A sprayer's deck tips up about a hinge behind its base tub, and this lug carries the inner end of each hinge pin. Measured from the hinge axis, the tub's 4 mm rear wall has its inner face 54 mm ahead and is cut down to 26 mm below the axis; a tie block 24 long and 30 high sits against that face, from 26 to 56 mm below. The deck's plate lies 18 mm above the axis and its rib swings 0.5 mm from the lug's outboard face. The pin ends in an M10 thread 10 mm long. Lifting a full tank pulls the lug rearward with 3.2 kN. We need 100 a year.

The pin is outside the tub and the firm metal is inside, so the lug reaches over the cut-down wall and hooks behind it. It is one flat profile, laser cut from 10 mm S235 and welded to wall and block. The thickness gives the M10 thread its full 10 mm.

The foot is 24 mm long and ends level with the block, 56 mm below the axis. Bending is worst where it leaves the block: 3.2 kN × 26 mm on a 10 × 24 section is 87 MPa. The rearward pull also presses the foot against the wall, so the weld doesn't carry it alone. The arm's top is 15 mm above the axis, 3 mm under the deck, and its free corners are rounded to 13 mm.

CAD program (OpenSCAD, mm):

```openscad
// Hinge lug. Its origin is the hinge; its foot hooks behind the tub's rear wall.

$fn = 96;
eps = 0.01;

TUB_T = 4;
TUB_REAR = 65;
HINGE = [15, 336];
RIB_T = 10;
HINGE_LUG_FOOT = 56;
HINGE_BLOCK = [24, 30];
HINGE_R = 15;
HINGE_SILL = HINGE[1] - HINGE_LUG_FOOT + HINGE_BLOCK[1];  // lug and rib leave the tub over this sill

wall = TUB_REAR + TUB_T - HINGE[0];
sill = HINGE_SILL - HINGE[1];
front = wall + HINGE_BLOCK[0];

function unit(v) = v / norm(v);

// The arc of radius r that rounds corner p between its neighbours a and b.
function corner(a, p, b, r) =
    let (
        u = unit(a - p),
        v = unit(b - p),
        half = acos(u * v) / 2,
        centre = p + unit(u + v) * r / sin(half),
        from = p + u * r / tan(half) - centre,
        start = atan2(from[1], from[0]),
        sweep = (cross(u, v) < 0 ? 1 : -1) * (180 - 2 * half),
        steps = ceil($fn * abs(sweep) / 360)
    )
    [for (i = [0 : steps])
        let (t = start + sweep * i / steps)
        centre + r * [cos(t), sin(t)]];

// A closed outline; a point's third number rounds its corner.
module outline(points) {
    n = len(points);
    xy = [for (p = points) [p[0], p[1]]];
    polygon([
        for (i = [0 : n - 1])
            each len(points[i]) > 2
                ? corner(xy[(i + n - 1) % n], xy[i], xy[(i + 1) % n], points[i][2])
                : [xy[i]]
    ]);
}

// Holes up from the XY plane.
module holes(d, places, depth) {
    for (p = places)
        translate([p[0], p[1], -eps])
            cylinder(d = d, h = depth + 2 * eps);
}

difference() {
    linear_extrude(RIB_T)
        outline([
            [-HINGE_R, -HINGE_R, 13],
            [wall - TUB_T - 2, sill],
            [wall, sill],
            [wall, -HINGE_LUG_FOOT],
            [front, -HINGE_LUG_FOOT],
            [front, HINGE_R, 13],
            [-HINGE_R, HINGE_R, 13]
        ]);
    holes(10, [[0, 0]], RIB_T);
}
```
